The elbow of an 8 kg robot arm swings between two cheeks 149 mm apart and carries the forearm's roll drive; 400 a year, sealed to IP67. From the elbow axis and mid-plane, a reducer 85 mm across and 47 long ends 73 mm to the right, with sixteen M4 screws on a 76 mm circle. Its in-line motor (60 mm square, 79 over corners, 50 mm pilot, M4 on 70 mm) enters from the left, where an 88 mm bearing carrier seats at 67 mm with eight M3 on 82 mm. The roll axis is 40 mm higher; its 74 mm reducer starts 55 mm forward, behind a 100 mm ring that seats at 69 mm with twelve M3 on 84 mm. The roll motor's plate hangs on two M4 at 22 mm forward, 28 mm to each side and 59 mm up. Four M8 for equipment lie 102 mm up, at 24 mm behind and 31 mm ahead, 40 mm to each side. A rear cover gives access. With the elbow at zero, a 12 mm peg on the lower arm's right cheek stands 17 mm forward and 61 mm down, and reaches in to 66 mm from the mid-plane; it points to the zero mark, and stops the forearm's downward swing. Torque peaks at 178 N m, and tilt at the ring at 140 N m.

Two crossing drives in one sealed, hollow body call for a cored casting. At 400 a year I choose sand-cast A356 with 4.5 mm walls, milled where things seat.

A cross drum holds the elbow drive. A 9 mm web inside it takes the reducer's screws on one face and the motor's on the other, so both seat on one wall. Sixteen M4 at 6 kN hold 16 × 6000 × 0.12 × 0.038 = 438 N m against 178. On the left a 69 mm square window with 21 mm corners passes the motor, corners included.

The neck is 100 mm across, like the ring. It is bored 74 mm for the roll reducer, with a bulkhead behind that has a 42 mm opening for the belt drive and cables.

The M8 threads are 16 mm deep in solid columns, so they stay blind. The rear is cut off flat at 13° for the cover, and this large opening also supports the core. A cast shelf over the elbow motor holds the cable ties.

CAD program (build123d, mm):

```python
"""Elbow housing, from the elbow axis (J3) at mid-plane: x forward, y to the left, z up. J4 is the roll axis."""

import math
from collections import namedtuple
from functools import cache
from build123d import *

ARM_LENGTH = 345
ELBOW_RISE = 40
STOCK = 2  # left on cast faces that are machined
DRAFT = 1
SLOPE = math.tan(math.radians(DRAFT))
LEAD = 0.5  # lead-in chamfer
G_QUARTER = 13.157  # ISO 228 G1/4
PITCH = {2.5: 0.45, 3: 0.5, 4: 0.7, 5: 0.8, 6: 1, 8: 1.25, 10: 1.5, G_QUARTER: 1.337, 14: 1.5, 16: 1}
RUN_ON = 2.5  # pitches that a tap drill goes past the thread
DOWEL_DEPTH = 5.5
DOWEL_TIGHT = 3.98
CORD, GROOVE_W, GROOVE_DEPTH = 1.5, 2, 1.15  # O-rings, squeezed by 23 %
DIMPLE = (3, 0.5)  # zero marks
BLEND = 3
TIE_LOOP = (24, 13)
TONGUE = (28, 12, 5.4)  # what a tie goes round, and the width of its notches
Motor = namedtuple("Motor", "watts frame corner flange stator brake brake_d encoder encoder_d pilot pilot_h pcd m shaft shaft_l shoulder key end_m o_ring leads", defaults=[0, False])
BIG = Motor(750, 80, 97, 8, 44, 26, 54, 21, 40, 70, 3, 90, 5, 16, 30, 6, 5, 6, 73)
MID = Motor(400, 60, 79, 8, 50, 24, 48, 22, 32, 50, 3, 70, 4, 14, 26, 6, 5, 6, 53)
Bolts = namedtuple("Bolts", "pcd m angles depth")
EIGHT, TWELVE, SIXTEEN = (tuple((k + 0.5) * 360 / count for k in range(count)) for count in (8, 12, 16))
Stub = namedtuple("Stub", "shaft bore d length screws")
STUB4 = Stub(26, 21, 34, 7, Bolts(27.5, 3, range(0, 360, 60), 6.6))
Gear = namedtuple("Gear", "size ratio od length nose out_d out_l centre wall out ring stub flange motor pilot web", defaults=[None, None, None, 0, 0])
GEAR2 = Gear(32, 100, 110, 55, 7, 85, 17, 32, 1.7, Bolts(56, 10, EIGHT, 15), Bolts(100, 5, SIXTEEN, 42), motor=BIG, pilot=BIG.pilot, web=9)
GEAR3 = Gear(25, 80, 85, 47, 7, 62, 15, 24, 1.7, Bolts(42, 8, EIGHT, 14), Bolts(76, 4, SIXTEEN, 33), motor=MID, pilot=MID.pilot, web=9)
GEAR4 = Gear(20, 50, 74, 44.5, 6, 62, 16, 27, 7, Bolts(46, 4, EIGHT, 11), Bolts(84, 3, TWELVE, 8), STUB4, (95, 19))
BELT_PITCH = 3
Belt = namedtuple("Belt", "teeth driver driven width")
BELT4 = Belt(53, 26, 38, 6)
Liner = namedtuple("Liner", "d bore length rim thick pcd bead", defaults=[0, 0])
LINER2 = Liner(78.1, 75, 28.5, 84, 1.5, bead=0.4)
LINER3 = Liner(63.1, 60, 28.5, 67, 1.5, bead=0.4)
DRUM_END = 73
Drum = namedtuple("Drum", "r gear hub_bore hub_d hub_pcd hub_recess pin_pcd bearing track liner sleeve_pcd window pad_r")
DRUM2 = Drum(62, GEAR2, 82, 106, 94, 73, 64, (85, 110, 13), 90, LINER2, 101, (87, 28.5), 21)
DRUM3 = Drum(53, GEAR3, 64, 86, 74, 56, 50, (70, 90, 10), 75, LINER3, 82, (69, 21), 10)
END_WALL = 57
SLEEVE_SEAT = 67
SLEEVE_ANGLES = [side + way for side in range(0, 360, 90) for way in (-12, 12)]
PEGS = [(9, 71), (17, 284)]
PEG_TIP = 66
ELBOW_ROWS = [(-90, 60, -51, 46, 98.5, 12), (-64, 62, -52, 47, 98.5, 12), (-38, 63, -53, 47.5, 98.5, 12), (-12, 64, -52, 48.5, 98.5, 13), (14, 63.5, -44, 49.5, 98.5, 18), (40, 57, -23, 51, 98, 33), (66, 48.5, -8.5, 48.5, 88.5, 47)]
TUBE_R, NECK_X = 50, 69
ELBOW_WALL = 4.5
DRUM_BLEND, STOP_RIB = 5, [(0, 0, 53.7), (59, -0.5, -5), (58, 14, 9), (52.5, 27.5, -5)]  # the rib flows out of the drum
PAD_X, PAD_Y, PAD_Z, PAD_W = (-24, 31), 40, 102, 21
LID_AT, LID_TILT = (-66, 0, 24.5), 13
ROOF_PLUG_M = 14
BULKHEAD_X, BULKHEAD_HOLE, J4_BACK, J4_PLATE_X, J4_BOSS = 47, 42, 55, 22, (28, 59)
SHELF_Z, SHELF_T, SHELF_ROOT, SHELF_TIES = 33, 4, (9, 9.5, 14), [(-9, 30, 156.5), (14, 0, -90)]  # holds the harness behind J3 and before J4
RING_DOWEL_PCD = 82
Shell = namedtuple("Shell", "height reach lip wall land m seat sink boss")
LID_SHELL = Shell(35, 33, 3, 3.5, 4, 4, 5, 9, 16)


def top(z, x=0):
    return Pos(x, 0, z)


def right(out, z=0):
    return Pos(0, -out, z) * Rot(90, 0, 0)


def left(out, z=0):
    return Pos(0, out, z) * Rot(-90, 0, 0)


def front(x, z=0):
    return Pos(x, 0, z) * Plane.YZ.location


def back(x, z=0):
    return front(x, z) * Rot(0, 180, 0)


def spots(face, points):
    return [face * Pos(u, v) for u, v in points]


def angled(face, pcd, angles):
    return spots(face, [(pcd / 2 * math.cos(math.radians(a)), pcd / 2 * math.sin(math.radians(a))) for a in angles])


def ring(face, pcd, count, start=0):
    return angled(face, pcd, [start + k * 360 / count for k in range(count)])


def bolts(face, screws):
    return angled(face, screws.pcd, screws.angles)


def belt_centres(belt):
    """The distance between the axes at which the belt is taut."""
    r1, r2 = (teeth * BELT_PITCH / (2 * math.pi) for teeth in (belt.driver, belt.driven))
    rest = belt.teeth * BELT_PITCH - math.pi * (r1 + r2)
    return round((rest + math.sqrt(rest**2 - 8 * (r2 - r1) ** 2)) / 4, 2)


J4_MOTOR_Z = ELBOW_RISE + belt_centres(BELT4)
LID = Pos(LID_AT) * Rot(0, LID_TILT, 0) * back(0)
LID_POINTS = [(37, 65), (-37, 65), (-49, -66), (49, -66)]
PAD_HOLES = [Pos(x, y, PAD_Z) for x in PAD_X for y in (PAD_Y, -PAD_Y)]
NECK = front(NECK_X, ELBOW_RISE)
J4_SCREWS, NECK_DOWEL = bolts(NECK, GEAR4.ring), ring(NECK, RING_DOWEL_PCD, 1)
J4_PLATE_POINTS = [(way * J4_BOSS[0], J4_BOSS[1] - J4_MOTOR_Z) for way in (1, -1)]
J4_PLATE = back(J4_PLATE_X, J4_MOTOR_Z)
ROOF_PORT = top(PAD_Z, PAD_X[0])
NECK_PLUG = top(ELBOW_RISE + TUBE_R - 1, 61)  # the J4 gear's grease goes in here, and out at the ring's plug


def outline(circles, inset=0):
    """The face inside a band that runs anticlockwise round the circles (x, y, radius), moved in by inset."""
    circles = [(x, y, r - inset) for x, y, r in circles]
    runs = []
    for (x0, y0, r0), (x1, y1, r1) in zip(circles, circles[1:] + circles[:1]):
        a = math.atan2(y1 - y0, x1 - x0) - math.acos((r0 - r1) / math.hypot(x1 - x0, y1 - y0))
        runs.append((a, (x0 + r0 * math.cos(a), y0 + r0 * math.sin(a)), (x1 + r1 * math.cos(a), y1 + r1 * math.sin(a))))
    edges = []
    for (a, _, arrive), (_, leave, onward) in zip(runs[-1:] + runs, runs):
        edges += [Edge.make_tangent_arc(arrive, (-math.sin(a), math.cos(a)), leave), Edge.make_line(leave, onward)]
    return Face(Wire(edges))


def rounded(x0, x1, y0, y1, r):
    return [(x1 - r, y0 + r, r), (x1 - r, y1 - r, r), (x0 + r, y1 - r, r), (x0 + r, y0 + r, r)]


def rectangle(wide, high, r):
    return outline(rounded(-wide / 2, wide / 2, -high / 2, high / 2, r))


def tongue():
    """Notched at both sides for a tie; the harness runs along y."""
    wide, long, notch = TONGUE
    return rectangle(wide, long, 1).cut(*(Pos(way * wide / 2, 0) * Face.make_rect(wide - TIE_LOOP[0], notch) for way in (1, -1))).faces()[0]


def slab(face, place, low, high):
    """A flat shape on a face, from low to high above it."""
    return place * Solid.extrude(Pos(0, 0, low) * face, (0, 0, high - low))


def rod(place, d, low, high):
    return place * Solid.make_cylinder(d / 2, high - low, Plane.XY.offset(low))


def gable(place, size=200):
    """Two cuts that draft a flat face both ways from the parting, which runs along its x."""
    return [slab(Face.make_rect(size, size), place * Rot(way * 1.2 * DRAFT, 0, 0), 0, 10) for way in (1, -1)]


def spun(points):
    """The solid that a half section (radius, z) sweeps round z."""
    return Solid.revolve(Face(Wire.make_polygon([(r, 0, z) for r, z in points])), 360, Axis.Z)


def cut(*tools):
    add(list(tools), mode=Mode.SUBTRACT)


def point(d, angle=140):
    """The height of a drill's point."""
    return d / 2 / math.tan(math.radians(angle / 2))


def drill(places, d, depth):
    cut(*(rod(place, d, -depth, 0) for place in places))


def skim(places, d, height=STOCK + 1):
    """Faces down to each place, d across."""
    cut(*(rod(place, d, 0, height) for place in places))


def tap(places, m, depth, through=False):
    core, end = m - PITCH[m], depth + RUN_ON * PITCH[m]
    floor = [(0, -depth)] if through else [(core / 2, -depth), (core / 2, -end), (0, -end - point(core))]
    hole = spun([(0, 0), (m / 2, 0), (m / 2, -depth), *floor])
    cut(*(place * hole for place in places))


def ream(places, d, depth):
    """A blind pin hole with a broken mouth; the drill goes 1 deeper than the reamer."""
    pilot = round(d - 0.2, 1)
    hole = spun([(0, 0), (d / 2 + 0.3, 0), (d / 2, -0.3), (d / 2, -depth), (pilot / 2, -depth), (pilot / 2, -depth - 1), (0, -depth - 1 - point(pilot))])
    cut(*(place * hole for place in places))


def bore(place, d, depth):
    """A seat with its lead-in."""
    cut(place * spun([(0, 0), (d / 2 + LEAD, 0), (d / 2, -LEAD), (d / 2, -depth), (0, -depth)]))


def groove_d(o_ring):
    """Inside and outside."""
    return o_ring + CORD - GROOVE_W, o_ring + CORD + GROOVE_W


def groove(place, o_ring, inner=None):
    """For an O-ring in a face; from inner, it runs out against a pilot or into a bore."""
    small, large = groove_d(o_ring)
    cut(rod(place, large, -GROOVE_DEPTH, 0) - rod(place, inner or small, -GROOVE_DEPTH, 0))


def dimple(place):
    d, depth = DIMPLE
    cut(place * spun([(0, 0.3), (d / 2, 0.3), (d / 2, -depth), (0, -depth - point(d, 118))]))


def meeting(part, first, second):
    """The edges of a part along which two bodies meet."""
    skins = [body.shells()[0] for body in (first, second)]
    return [edge for edge in part.edges() if all(skin.distance_to(edge @ 0.5) < 1e-3 for skin in skins)]


def gear_seat(drum):
    return DRUM_END - drum.gear.length


def motor_seat(drum):
    return drum.gear.web - gear_seat(drum)


def ring_screws(drum):
    return bolts(right(gear_seat(drum)), drum.gear.ring)


def motor_screws(face, motor):
    return ring(face, motor.pcd, 4, 45)


def sleeve_screws(drum):
    return angled(left(SLEEVE_SEAT), drum.sleeve_pcd, SLEEVE_ANGLES)


def drum_mark(drum):
    """Lies beside the lower arm's peg when the joint is at zero."""
    (x, z), out = (PEGS[0] if drum is DRUM2 else (PEGS[1][0], PEGS[1][1] - ARM_LENGTH)), PEG_TIP - DIMPLE[0] / 2
    return Pos(0, -out, 0) * Rot(0, -math.degrees(math.atan2(z, x)), 0) * front(drum.r + (DRUM_END + STOCK - out) * SLOPE)


def motor_window(drum, inset=0):
    side, r = drum.window
    return rectangle(side - 2 * inset, side - 2 * inset, r - inset)


def motor_pad(drum, grown=0):
    side = drum.gear.motor.frame + 1 + 2 * grown
    return rectangle(side, side, drum.pad_r + grown)


def drum_skin(drum):
    end = DRUM_END + STOCK
    return right(0) * spun([(0, -end), (drum.r, -end), (drum.r + end * SLOPE, 0), (drum.r, end), (0, end)])


def drum_core(drum):
    """The metal round the reducer and the motor's pad, which stays when the link's room is cored."""
    return rod(left(0), 2 * drum.r - 1, -DRUM_END - 10, motor_seat(drum) - 1) + slab(motor_pad(drum), left(motor_seat(drum)), -2, STOCK)


def drum_room(drum):
    gear, motor, end, flare = drum.gear, drum.gear.motor, DRUM_END + STOCK, drum.sleeve_pcd / 2 - 3
    with BuildPart() as room:
        add(rod(left(0), 2 * drum.r - 12, motor_seat(drum) - 1, END_WALL))
        cut(slab(motor_pad(drum), left(motor_seat(drum)), -2, STOCK))
        add([rod(right(0), gear.od - 2 * STOCK, gear_seat(drum) + STOCK, end), rod(left(0), motor.pilot - 2 * STOCK, -end, 0)])
        add([slab(motor_window(drum, STOCK), left(0), END_WALL - 1, end), left(END_WALL) * Solid.make_cone(flare, flare - 8, 8)])  # the motor goes in here, and the harness comes out
    return room.part


def machine_drum(drum):
    gear, motor = drum.gear, drum.gear.motor
    skim([right(DRUM_END), left(DRUM_END)], 2 * drum.r + 4)
    bore(right(DRUM_END), gear.od, gear.length)
    tap(ring_screws(drum), gear.ring.m, gear.web + STOCK, through=True)
    groove(right(gear_seat(drum)), motor.pilot + 1, motor.pilot - 2 * STOCK - 1)
    cut(slab(motor_pad(drum, 0.5), left(motor_seat(drum)), 0, STOCK + 1))
    bore(left(motor_seat(drum)), motor.pilot, gear.web)
    tap(motor_screws(left(motor_seat(drum)), motor), motor.m, gear.web, through=True)
    drill([left(DRUM_END)], drum.bearing[1], DRUM_END - SLEEVE_SEAT)
    cut(slab(motor_window(drum), left(0), END_WALL, SLEEVE_SEAT))
    tap(sleeve_screws(drum), 3, 7)
    dimple(drum_mark(drum))


def elbow_section(x, wide, low, narrow, high, r, inset=0):
    """A rounded trapezoid whose roof and floor fall from the parting by the draft."""
    with BuildSketch() as section:
        with BuildLine():
            half = [(wide, low + wide * SLOPE), (narrow, high - narrow * SLOPE)]
            Polyline((0, low), *half, (0, high), *[(-y, z) for y, z in half[::-1]], close=True)
        make_face()
        if inset:
            offset(amount=-inset, kind=Kind.INTERSECTION)
        fillet([v for v in section.vertices() if abs(v.X) > 1], r - inset)
    return front(x) * section.face()


def shelf():
    """Reaches from the motor's web over the J3 motor, with a tongue for each tie."""
    (x0, y0, _), (x1, y1, _) = SHELF_TIES
    spine = outline([(x1 - 12, y1 - 5, 7), (x1 - 12, y1 + 5, 7), (x0 - 5, y0 - 11, 7.5)])
    return spine.fuse(*(Pos(x, y) * Rot(0, 0, turn) * tongue() for x, y, turn in SHELF_TIES)).clean().faces()[0]


@cache
def elbow_skin():
    drum, neck = drum_skin(DRUM3), rod(front(0, ELBOW_RISE), 2 * TUBE_R, 20, NECK_X + STOCK)
    with BuildPart() as flanks:
        loft([elbow_section(*row) for row in ELBOW_ROWS])
        box = flanks.part
        add(drum)
        fillet(ShapeList(meeting(flanks.part, drum, box)).sort_by(SortBy.LENGTH)[-2:], DRUM_BLEND)
    root = drum_skin(DRUM3._replace(r=DRUM3.r - 0.3)) & rod(right(0), 4 * DRUM3.r, -DRUM_END, DRUM_END)  # the neck's blend runs out just under the drum's skin
    with BuildPart() as skin:
        add([root, neck])
        fillet(meeting(skin.part, root, neck), 10)
        add(flanks.part)
        cut(slab(Face.make_rect(300, 400), LID, STOCK, 100))
        body = skin.part
        for x in PAD_X:  # equipment pads
            pad = slab(outline([(x, y, PAD_W / 2 + (not y)) for y in (-PAD_Y, 0, PAD_Y, 0)]), top(PAD_Z), -32, 5)
            add(pad)
            fillet(meeting(skin.part, body, pad), BLEND)
        extrude(right(20) * outline(STOP_RIB), DRUM_END - 22, dir=(0, -1, 0), taper=DRAFT)  # J3 stop
        cut(*gable(top(PAD_Z + STOCK + 0.5)))
    return skin.part


@cache
def elbow_room():
    with BuildPart() as room:
        loft([elbow_section(*row, ELBOW_WALL) for row in ELBOW_ROWS])
        cut(slab(Face.make_rect(300, 400), LID, STOCK + 3, 100), rod(front(BULKHEAD_X - STOCK), 300, 0, 50), drum_core(DRUM3._replace(r=49)))
        cut(*(rod(place, 17, -24, 0) for place in PAD_HOLES), *(rod(place, LID_SHELL.boss, -14, 10) for place in spots(LID, LID_POINTS)))
        cut(*(rod(place, 11, J4_PLATE_X - BULKHEAD_X, STOCK) for place in spots(J4_PLATE, J4_PLATE_POINTS)))
        add(drum_room(DRUM3))
        add([rod(front(0, ELBOW_RISE), BULKHEAD_HOLE, 40, NECK_X), rod(front(0, ELBOW_RISE), GEAR4.od - 2 * STOCK, J4_BACK + STOCK, NECK_X + STOCK)])
        wide, long, high = SHELF_ROOT
        cut(slab(shelf(), top(SHELF_Z), 0, SHELF_T), slab(Pos(0, motor_seat(DRUM3) - 1) * Face.make_rect(wide, 2 * long), top(SHELF_Z), 0, high))
    return room.part


with BuildPart() as elbow:
    add(elbow_skin())
    cut(elbow_room())
    machine_drum(DRUM3)
    skim([NECK], 3 * TUBE_R)
    bore(NECK, GEAR4.od, NECK_X - J4_BACK + 0.5)
    tap(J4_SCREWS, GEAR4.ring.m, 11.5)
    ream(NECK_DOWEL, DOWEL_TIGHT, DOWEL_DEPTH)
    skim(spots(J4_PLATE, J4_PLATE_POINTS), 12)
    tap(spots(J4_PLATE, J4_PLATE_POINTS), 4, 9)
    skim([top(PAD_Z)], 300)
    tap(PAD_HOLES, 8, 16)
    tap([ROOF_PORT], ROOF_PLUG_M, 9, through=True)
    skim([NECK_PLUG], 9, 8)
    tap([NECK_PLUG], 4, TUBE_R - GEAR4.od / 2, through=True)
    skim([LID], 400, 10)
    tap(spots(LID, LID_POINTS), 4, 9)

result = elbow.part
```
